A tracked firefighting robot of 750 kg rolls on pairs of wheel discs, one disc on each side of the guide horns inside a rubber track. Design the disc; 1,600 are needed a year.

Distances are from the track's middle plane:
- The horns reach out to 29 mm and the belt's edge lies at 75 mm.
- The axle runs 64 mm above the belt's inner face.
- A sealed bearing, 35 mm outside and 15.9 wide, starts at 37 mm. Its outer ring turns with the disc.
- A cap 62 mm across and 17 high closes the bearing. Six M5 screws on a 47 mm circle hold it, with heads 2.75 high. Nothing may stand out past the belt's edge.

Load: 2 kN on one disc, when the water jet nearly lifts the nose and the rear wheels carry everything. Mud, hot water and grit.

The axle height fixes the diameter at 128. The rim runs from 34 to 62 mm off the middle plane, which leaves 5 mm beside the horns and a tread 24 mm wide between its chamfers, well inside the belt.

Cap and screw heads together stand 19.75 high. If they sat on the outer face at 62 they would pass the belt's edge, so the face is dished by 7 mm. The cap then sits at 55 and its screws end at 74.75.

The disc is turned from a sawn slug of 6061-T6. It is a plain round shape that needs no tooling, and aluminium keeps it light. The bearing's outer ring turns under its load and would creep in a loose seat, so the bore is 0.02 under size. That press alone doesn't hold in hot water: across 35 mm the aluminium grows 0.0004 mm more than the steel ring for each degree, so at about 70 °C nothing is left of it. The ring must therefore also be set in anaerobic retaining compound rated for 150 °C, kept clear of the bearing's seals. A 3 mm lip with a 30 mm hole stops the ring at the inner end.

The six M5 threads are 11 deep and blind, so no water gets in through them from behind.

CAD program (CadQuery, mm):

```python
"""Road wheel."""

import cadquery as cq

PITCH = {3: 0.5, 4: 0.7, 5: 0.8, 6: 1, 8: 1.25, 10: 1.5, 12: 1.75, 16: 2}
ROAD_D = 128
DISC_IN = 34
DISC_W = 28
DISC_DISH = 7
HUB_PCD = 47
WHEEL_BEARING, WHEEL_BEARING_AT = (15, 35, 15.9), 37  # 3202: two rows, which take the horns' side push
WHEEL_PRESS = 0.02  # the outer ring turns under its load, so it is the tight one
DISC_FACE = DISC_IN + DISC_W - DISC_DISH


def blind_thread(d, depth):
    """What tap drill and tap take out below z = 0."""
    core, deep = d - PITCH[d], depth + 3 * PITCH[d]
    return (
        cq.Workplane("XZ")
        .polyline([
            (0, 1),
            (d / 2, 1),
            (d / 2, -depth),
            (core / 2, -depth),
            (core / 2, -deep),
            (0, -deep - 0.3 * core),
        ])
        .close()
        .revolve(360, (0, 0, 0), (0, 1, 0))
    )


def disc_of(d):
    """A wheel's disc: dished face, bearing seat and the six threads of its cap. z = 0 is the face in the dish."""
    back, seat, bore = DISC_IN - DISC_FACE, WHEEL_BEARING_AT - DISC_FACE, WHEEL_BEARING[1] - WHEEL_PRESS
    disc = (
        cq.Workplane("XZ")
        .polyline([
            (15, back),
            (d / 2 - 2, back),
            (d / 2, back + 2),
            (d / 2, DISC_DISH - 2),
            (d / 2 - 2, DISC_DISH),
            (d / 2 - 8, DISC_DISH),
            (d / 2 - 10, 0),
            (bore / 2 + 0.5, 0),
            (bore / 2, -0.5),
            (bore / 2, seat),
            (15, seat),
        ])
        .close()
        .revolve(360, (0, 0, 0), (0, 1, 0))
    )
    thread = blind_thread(5, 11).val()
    threads = (
        cq.Workplane("XY")
        .polarArray(HUB_PCD / 2, 0, 360, 6)
        .eachpoint(lambda loc: thread.moved(loc))
    )
    return disc.cut(threads)


result = disc_of(ROAD_D)
```
